- Holds the moving end of a small drag chain on a lift's slider. It carries only the chain, 268 long, and one 8 mm cable.
- Datum: the slider's top face, x from its middle, y back from its front.
- The slider is 156 wide and 20 deep, with M4 threads at x = ±8, y = 7.
- The chain leaves upward at x = 25, y = 19, z = 61. Its end bracket is 16 wide, 22 long and 15 high. It lies against a face at x = 32.5 that looks toward -x, and has holes for M3 countersunk screws 6 and 16 below its upper end.
- The cable comes from the left along y = 19 and has to be held before it turns up.
- Room: a lintel hangs at y 3 to 6.6 from z = 23 upward; guide rods start at y = 31.5.
- 60 a year.

The load is small, so a folded angle of 2 mm DC01 will do, laser cut and powder coated. Its foot lies on the slider and is held by two M4 screws in 4.5 mm holes. One of them can also hold a clip for the cable.

The upright rises to z = 61, level with the chain's end. Its inner face is at x = 32.5, and it is 16 mm wide like the bracket. It starts at y = 11, 4.4 mm behind the lintel, and ends at y = 27, 4.5 mm before the rods. Only the foot reaches forward to the slider's threads, under the lintel, so the blank has a step beside the bend.

The bracket's screws go into M3 threads cut straight in the sheet: 2 mm gives four turns, and no nuts are needed behind.

The model, in FreeCAD:

```python
"""Chain lug. x is from the slider's middle; the slider's front lies at y = 362 and its top face at z = 635."""

import math
import FreeCAD as App
import Part
from FreeCAD import Vector

SHEET = 2
CAGE_Y = (48, 362)
CLIP_REACH = {3: 9.5, 6: 11, 8: 12}
SLIDER_Z = (526, 635)
HEAD_CABLE_D = 8
LOOP_W = 16
LOOP_Y = 381
LOOP_HOLES = (-16, -6)
LOOP_MOVING = (25, 696)  # x and z at which the chain leaves its end, upward
LUG_X, LUG_SCREWS = (-15, 27), [(x, LOOP_Y - CLIP_REACH[HEAD_CABLE_D]) for x in (-8, 8)]  # on the slider's top
CHAIN_H = 15
CLEAR = {3: 3.4, 4: 4.5, 5: 5.5, 6: 6.6}
X = Vector(1, 0, 0)
Z = Vector(0, 0, 1)

LUG_FACE = LOOP_MOVING[0] + CHAIN_H / 2  # the chain's end lies on it
LOOP_SIDES = (LOOP_Y - LOOP_W / 2, LOOP_Y + LOOP_W / 2)
LUG_THREADS = [(LOOP_Y, LOOP_MOVING[1] + v) for v in LOOP_HOLES]

(near, far), (left, step), right, top = LOOP_SIDES, LUG_X, LUG_FACE + SHEET, SLIDER_Z[1]
front = CAGE_Y[1] + 1
plate = Part.makeBox(step - left, far - front, SHEET, Vector(left, front, top))

# Section of the flange, with its bend about (bend_x, bend_z)
inner, outer = SHEET, 2 * SHEET
bend_x, bend_z = right - outer, top + outer
end_z = LOOP_MOVING[1]


def on_bend(r, angle):
    a = math.radians(angle)
    return Vector(bend_x + r * math.cos(a), near, bend_z + r * math.sin(a))


section = Part.Wire([
    Part.LineSegment(Vector(step, near, top), Vector(bend_x, near, top)).toShape(),
    Part.Arc(Vector(bend_x, near, top), on_bend(outer, -45), Vector(right, near, bend_z)).toShape(),
    Part.LineSegment(Vector(right, near, bend_z), Vector(right, near, end_z)).toShape(),
    Part.LineSegment(Vector(right, near, end_z), Vector(LUG_FACE, near, end_z)).toShape(),
    Part.LineSegment(Vector(LUG_FACE, near, end_z), Vector(LUG_FACE, near, bend_z)).toShape(),
    Part.Arc(Vector(LUG_FACE, near, bend_z), on_bend(inner, -45), Vector(bend_x, near, top + SHEET)).toShape(),
    Part.LineSegment(Vector(bend_x, near, top + SHEET), Vector(step, near, top + SHEET)).toShape(),
    Part.LineSegment(Vector(step, near, top + SHEET), Vector(step, near, top)).toShape(),
])
flange = Part.Face(section).extrude(Vector(0, far - near, 0))
lug = plate.fuse(flange).removeSplitter()

for x, y in LUG_SCREWS:
    lug = lug.cut(Part.makeCylinder(CLEAR[4] / 2, SHEET + 2, Vector(x, y, top - 1), Z))
for y, z in LUG_THREADS:
    lug = lug.cut(Part.makeCylinder(3 / 2, SHEET + 2, Vector(LUG_FACE - 1, y, z), X))

result = lug
Part.show(result)
```
